A scroll pump's shaft drives the orbiting scroll and a fan at each end. Positions are in millimetres along the axis from the orbiting plate's mid-plane, front positive.

- Eccentric: throw 5, held to ±0.01. It carries two needle bearings of 30 bore without inner rings, at 4 to 24 each side, and a lip seal beyond each, out to 31.5.
- The orbiting scroll, with these bearings fitted, slides on over the front end.
- Front: needle bearing without inner ring at 43 to 55, with a lip seal on each side.
- Rear: ball bearing, 20 bore, at −46 to −60; lip seal of 28 bore at −36.5 to −43.5.
- Fans: 15 bore, hubs 25 long, starting at 61 and −60, with 5 mm keys on the eccentric's side and M6 end screws.
- Torque 4 N·m from the rear, 1,425 rpm; damp exhaust gas reaches the seals.

Needles roll directly on this shaft, so it needs hard, ground raceways over a tough core. I turn it from 16MnCr5, mill the keyways, case-harden it and grind the seats. The steel is left bare, so its resistance to damp gas is to be tested.

The front journal follows from the assembly. Bearings of 30 mm bore slide over it in line with the eccentric, 5 mm off the shaft's axis, so it can be at most 30 − 2 × 5 = 20 mm. At 20 mm it is flush with one side of the eccentric.

Behind, the 28 mm seal land forms the shoulder for the ball bearing. The 20 mm seat stops at −59, 1 mm short of the bearing's face, so the rear fan clamps the inner ring. Both shaft ends stop short of the fan hubs, which lets the end screws pull the fans tight.

Tapered lead-ins, 1 to 1.25 mm deep on the radius, protect the chamber seals' lips.

The model, in FreeCAD:

```python
"""Crankshaft."""

import math

import FreeCAD as App
import Part
from FreeCAD import Vector

THROW = 5
FIN_END = 60
JOURNAL_D, ECCENTRIC_D, ECCENTRIC_END, SEAL_SEAT_D, FAN_SEAT_D, SHAFT_END = 20, 30, 34, 28, 15, 84
FIT_LEAD, JOURNAL_LEAD, SEAL_LEAD = 0.4, 1, 1.25  # on the radius; those under a seal's lip to ISO 6194-1
BEARING_Z, FRONT_FAN_Z, KEY_Z = -46, 61, 72
KEY_W = 5
KEY_L = 20
KEY_IN_SHAFT = 3
SEAT_PRESS = 0.006
Z = Vector(0, 0, 1)


def stepped(z, *steps):
    """The half section of a shaft from its end at z through steps (diameter, shoulder, lead-in)."""
    profile = [(0, z)]
    for d, shoulder, lead in steps:
        profile += [(d / 2 - lead, z), (d / 2, z + math.copysign(2 * lead, shoulder - z)), (d / 2, shoulder)]
        z = shoulder
    return profile + [(0, z)]


SHAFT_ENDS = (stepped(SHAFT_END, (FAN_SEAT_D - 0.02, FRONT_FAN_Z, FIT_LEAD), (JOURNAL_D, ECCENTRIC_END, JOURNAL_LEAD)),
              stepped(-SHAFT_END, (FAN_SEAT_D - 0.02, 1 - FIN_END, FIT_LEAD), (JOURNAL_D + SEAT_PRESS, BEARING_Z, FIT_LEAD),
                      (SEAL_SEAT_D, -ECCENTRIC_END, SEAL_LEAD)))
ECCENTRIC = stepped(ECCENTRIC_END, (ECCENTRIC_D, -ECCENTRIC_END, SEAL_LEAD))
SHAFT_TAPS = [(Z * (way * SHAFT_END), Z * way, 6, 15, 1) for way in (1, -1)]  # at, out, d, depth, pitch


def pilot(d, depth, pitch):
    """Size and depth of the drill that goes before a tap."""
    return d - pitch, depth + 2 * pitch


def drill(*taps):
    return [Part.makeCylinder(size / 2, deep, at, out * -1)
            for at, out, d, depth, pitch in taps for size, deep in ((d, depth), pilot(d, depth, pitch))]


def turned(profile):
    points = [Vector(x, 0, z) for x, z in profile]
    section = Part.Face(Part.makePolygon(points + points[:1]))
    return section.revolve(Vector(0, 0, 0), Z, 360)


def keyway(z):
    x = FAN_SEAT_D / 2 - KEY_IN_SHAFT
    r = KEY_W / 2
    low, high = z - KEY_L / 2, z + KEY_L / 2
    a, b = Vector(x, -r, low + r), Vector(x, r, low + r)
    c, d = Vector(x, r, high - r), Vector(x, -r, high - r)
    outline = Part.Wire([Part.Arc(a, Vector(x, 0, low), b).toShape(),
                         Part.LineSegment(b, c).toShape(),
                         Part.Arc(c, Vector(x, 0, high), d).toShape(),
                         Part.LineSegment(d, a).toShape()])
    return Part.Face(outline).extrude(Vector(KEY_W, 0, 0))


front, back = [turned(profile) for profile in SHAFT_ENDS]
eccentric = turned(ECCENTRIC).translated(Vector(THROW, 0, 0))
shaft = eccentric.fuse(front).fuse(back).removeSplitter()
for tool in [keyway(KEY_Z), keyway(-KEY_Z)] + drill(*SHAFT_TAPS):
    shaft = shaft.cut(tool)

result = shaft.removeSplitter()
Part.show(result)
```
